Each of our vacuum pumps has a nickel-plated brass cooling block with two water connections, so we need 6,000 of these nozzles a year. One design serves as inlet and outlet.

The hose has a 6 mm bore and is pushed on by hand, with room wanted for a clip. Water flows at 15 L/h, at up to 20 °C and 4 bar; please design for 5 bar.

The block's flat end is the datum. Its hole flares from 10.2 mm to a smooth 8.8 mm bore, which starts 1.2 mm deep, followed by an M8 x 1 thread from 3.2 to 11.5 mm deep. The pump's round base passes 11.6 mm from the hole's axis, and a spanner has to get in. The joint must seal without tape or paste, and must come apart for cleaning.

The hose end has two barbs, 7.3 mm across, which stretch the 6 mm hose by 1.3 mm. Their steep sides face the block, so the hose slides on easily and resists coming off. At 5 bar, water pushes it off with 0.5 MPa x 41.9 mm² = 21 N. The tip is 6 mm across, to start the hose by hand. Behind the barbs, 10.5 mm of plain 6.5 mm stem takes a clip.

An O-ring seals the joint. Its groove is 6.5 mm across, so in the 8.8 mm bore a 1.5 mm cord has 1.15 mm, a squeeze of 23%. The hexagon's face stops on the block, so tightening harder doesn't change that.

The bore is 3.5 mm, which leaves 1.5 mm of wall under the groove and 1.25 mm at the tip.

The nozzle is turned from 12 mm hexagon bar, so its spanner flats need no milling; their corners, 6.9 mm from the axis, clear the base. Brass C360 cuts quickly, and with nickel plating it matches the block, so the wet joint has no pair of unlike metals.

The model, in build123d:

```python
"""Hose nozzle."""

from collections import namedtuple
from build123d import *

Groove = namedtuple("Groove", "root z width")
Thread = namedtuple("Thread", "d pitch angle", defaults=[60])
M8F = Thread(8, 1)
LEAD_IN = 0.7
SEAL_LEAD_IN = 1.2


def section(*corners, foot=0):
    """Half section of a round piece from corners (diameter, height[, chamfer]): out, up the outside, down the inside."""
    spots = [Vector(d / 2, z - foot) for d, z, *_ in corners]
    points = []
    for k, (spot, corner) in enumerate(zip(spots, corners)):
        neighbours = spots[k - 1], spots[(k + 1) % len(spots)]
        points += [spot + (n - spot).normalized() * corner[2] for n in neighbours] if any(corner[2:]) else [spot]
    return [(round(p.X, 4), round(p.Y, 4)) for p in points]


BODY_D = 91
NOZZLE_HEX = 12
NOZZLE_HEX_L = 4.5
NOZZLE_L = 25
NOZZLE_D = 6.5
BARB_D = 7.3
BARB_L = 5
WATER_D = 3.5
NOZZLE_SHANK, NOZZLE_GROOVE, NOZZLE_MOUTH_D = 10, Groove(6.5, -3.2, 2), 8.8
NOZZLE = section(
    (WATER_D, -NOZZLE_SHANK), (M8F.d, -NOZZLE_SHANK, LEAD_IN), (M8F.d, -SEAL_LEAD_IN),
    (NOZZLE_MOUTH_D - 0.2, -SEAL_LEAD_IN), (NOZZLE_MOUTH_D - 0.2, 0), (NOZZLE_HEX, 0), (NOZZLE_HEX + 2, 0.6),
    (NOZZLE_HEX + 2, NOZZLE_HEX_L - 0.6), (NOZZLE_HEX, NOZZLE_HEX_L), (NOZZLE_D, NOZZLE_HEX_L),
    (NOZZLE_D, NOZZLE_L - 2 * BARB_L), (BARB_D, NOZZLE_L - 2 * BARB_L + 0.6), (NOZZLE_D, NOZZLE_L - BARB_L),
    (BARB_D, NOZZLE_L - BARB_L + 0.6), (NOZZLE_D - 0.5, NOZZLE_L), (WATER_D, NOZZLE_L))


def turned(half_section, *grooves):
    """A half section revolved about z, less its outside grooves."""
    with BuildPart() as part:
        with BuildSketch(Plane.XZ):
            Polygon(*half_section, align=None)
            for groove in grooves:
                with Locations((groove.root / 2, groove.z)):
                    Rectangle(BODY_D, groove.width, align=Align.MIN, mode=Mode.SUBTRACT)
        revolve(axis=Axis.Z)
    return part.part


with BuildPart() as nozzle:
    add(turned(NOZZLE, NOZZLE_GROOVE))
    with BuildSketch():
        RegularPolygon(NOZZLE_HEX / 2, 6, major_radius=False)
    extrude(amount=NOZZLE_L, both=True, mode=Mode.INTERSECT)

result = nozzle.part
```
